A tie rod braces the forearm of a reel manipulator, and needs an anchorage at each end. One is welded to a 78 mm round collar, the other to an 84 mm hub, both upright; use one design for both.

The rod ends in a standard clevis with a 14 mm pin. Its slot is 14 mm wide and 28 mm deep from the pin, and its nose reaches 17 mm past the pin toward the collar or hub. Leave at least 10 mm there for the weld. The pin lies horizontally, square to the forearm.

The rod slopes 9 degrees from the horizontal and pulls with an estimated 15 kN, rising and falling with every reel. The lug may stand out up to 60 mm. Painted, indoors. That makes 80 a year.

A flat lug in the plane of the pull suits both ends. I cut it from 12.7 mm S355 plate, which enters the 14 mm slot with 1.3 mm to spare before it is painted.

The eye stands 32 mm out from the weld. The clevis's nose takes 17 mm of that, and 15 mm stays free for the weld. Beyond the eye the lug ends in a round of about 18 mm, well short of the slot's 28 mm floor.

The lug is 36 mm high. Across the eye 277 mm² is left, so 15 kN gives 54 MPa; under the pin it is 84 MPa. At the root the 9 degree slope adds bending: 2.35 kN × 32 mm over 2,740 mm³ is 27 MPa, on top of 32 MPa of pull. Those are low figures on purpose, since the weld is loaded with every reel.

The eye is reamed to 14.2 mm, so the pin enters easily.

CAD program (FreeCAD, mm):

```python
"""Tie lug, drawn lying flat: x runs out from the weld at x = 0, y points up in use, and the pin lies along z."""

import FreeCAD as App
import Part
from FreeCAD import Vector

PLATE_13 = 12.7
LEAD_IN = 0.5  # chamfer at the mouth of a pin hole or seat
TIE_EYE = 14.2
TIE_LUG = (32, 18)


def seat(part, places, d, depth):
    """Reamed or bored holes, each with its lead-in."""
    for place in places:
        part = part.cut(Part.makeCylinder(d / 2, depth, place - Vector(0, 0, depth)))
        part = part.cut(Part.makeCone(d / 2, d / 2 + LEAD_IN, LEAD_IN, place - Vector(0, 0, LEAD_IN)))
    return part


def make_tie_lug():
    reach, half = TIE_LUG
    part = Part.makeBox(reach + half, 2 * half, PLATE_13, Vector(0, -half, 0))
    corners = [
        e for e in part.Edges
        if e.CenterOfMass.x > reach and abs(e.CenterOfMass.z - PLATE_13 / 2) < 0.001
    ]
    part = part.makeFillet(half - 1, corners)
    return seat(part, [Vector(reach, 0, PLATE_13)], TIE_EYE, PLATE_13)


result = make_tie_lug()
Part.show(result)
```
